The therapist reads how much body weight is being relieved from a scale on the column's face. The pointer rides on a steel plate inside the column, which moves 235 mm up and down.

Measure from the plate's upper face, at a vertical 5.1 mm hole that goes 20 mm through it. The pointer stands in that hole. The column's face is a 5 mm sheet whose outer side is 37 mm in front of the hole's axis. It has a vertical slot, 8 mm wide, straight in front of the hole. The scale needs the pointer's indicating end in this slot, 371 mm above the plate. Nothing may stick out of the face, where sleeves and straps pass.

It carries only its own weight. 40 a year.

Nothing loads the pointer, so it is one piece of 5 mm S235 rod with a single bend. A bracket with a separate flag would need a joint for no gain.

The stem is 375 mm straight, then turns 90° on an 8 mm centreline radius into a 28 mm arm. With 12 mm of the stem bonded in the plate, the arm's axis stands 375 + 8 − 12 = 371 mm above it.

The arm's tip reaches 8 + 28 = 36 mm forward, so it ends 1 mm behind the outer face: visible in the slot, but unable to catch anything. In the 8 mm slot the rod has 1.5 mm on each side, which allows for a slightly turned stem. The 5.1 mm hole leaves a thin gap for adhesive. Over 12 mm, this 0.1 mm of play lets the stem lean by 0.1 / 12 × 371 = 3 mm at the arm, enough to rub in the slot or to stand 2 mm out of the face. Nor does the through hole stop the stem at 12 mm. So the arm must be held 371 mm above the plate, midway between the slot's sides and with its tip 1 mm behind the outer face, until the adhesive has set.

CAD program (OpenSCAD, mm):

```openscad
// Load pointer. The origin is the stem's lower end, 12 mm below the plate's upper face; x points to the column's face.

$fn = 96;
eps = 0.01;

POINTER_RISES = [18, 371];
POINTER_ARM = 28;

// Rod that starts at the origin along z, and bends toward x.
module bent_rod(diameter, first, bend, radius, last) {
    cylinder(d = diameter, h = first + eps);
    translate([radius, 0, first]) {
        rotate([90, 0, 0])
            rotate(180 - bend)
                rotate_extrude(angle = bend)
                    translate([radius, 0])
                        circle(d = diameter);
        rotate([0, bend, 0])
            translate([-radius, 0, -eps])
                cylinder(d = diameter, h = last + eps);
    }
}

module load_pointer() {
    bent_rod(5, POINTER_RISES[1] + 4, 90, 8, POINTER_ARM);
}

load_pointer();
```
